Between a crank and the piston rod of a water valve, this part turns rotation into a 24 mm stroke.

- Crank pin: 8 mm across, 5.4 mm long, on a 12 mm crank radius; a screwed washer keeps the part on.
- Rod: 6 mm across, with a 3 mm cross pin 4 mm from its end. The pin has 12.2 mm between head and clip.
- Distance between the pins: 34 mm.
- The part swings about 21° to each side of the rod.
- Force: 180 N in normal moves, 300 N if the piston sticks, both pushing and pulling.
- One turn every few nights, greased, indoors.
- Quantity: 20,000 a year.

Slow, rare movement under moderate load suits a moulded PA6 link that runs directly on its pins, without bushes.

At the crank I use a 14 mm eye, 4.4 mm thick, with an 8.2 mm hole. At 300 N the eye's sides carry 300 / ((14 − 8.2) × 4.4) = 12 MPa. The shank is 7 x 4.4 mm and carries 10 MPa.

The other end is a fork 12 mm wide with a 6.4 mm gap, so it straddles the rod and pulls without twisting. The gap reaches 6 mm behind the pin. The rod's corner sweeps less than 5 mm there, so it stays clear at full swing. The highest stress is in the 3.5 mm bridge that joins the cheeks: 150 N at 2.4 mm on a section of 8 x 3.5 mm gives about 22 MPa. That is acceptable for PA6 in damp air, but a hard jam should be stopped by limiting the motor.

The model, in OpenSCAD:

```openscad
// Link.

$fn = 96;

ROD_D = 6;
PIN_HOLE = 3.1;
FORK_W = 12;
LINK = 34;
CRANK_PIN = 8;

eps = 0.1;

module link_body() {
    linear_extrude(4.4, center = true) {
        circle(r = 7);
        translate([0, -3.5]) square([LINK, 7]);
    }
}

module fork() {
    linear_extrude(FORK_W, center = true)
        hull() {
            translate([LINK - 9.5, -4]) square([9.5, 8]);
            translate([LINK, 0]) circle(r = 4);
        }
}

module slot() {
    translate([LINK, 0, 0])
        cube([12, 10, ROD_D + 0.4], center = true);
}

module link() {
    difference() {
        union() {
            link_body();
            fork();
        }
        slot();
        translate([LINK, 0, 0])
            cylinder(d = PIN_HOLE + 0.1, h = FORK_W + 2 * eps, center = true);
        cylinder(d = CRANK_PIN + 0.2, h = FORK_W + 2 * eps, center = true);
    }
}

link();
```
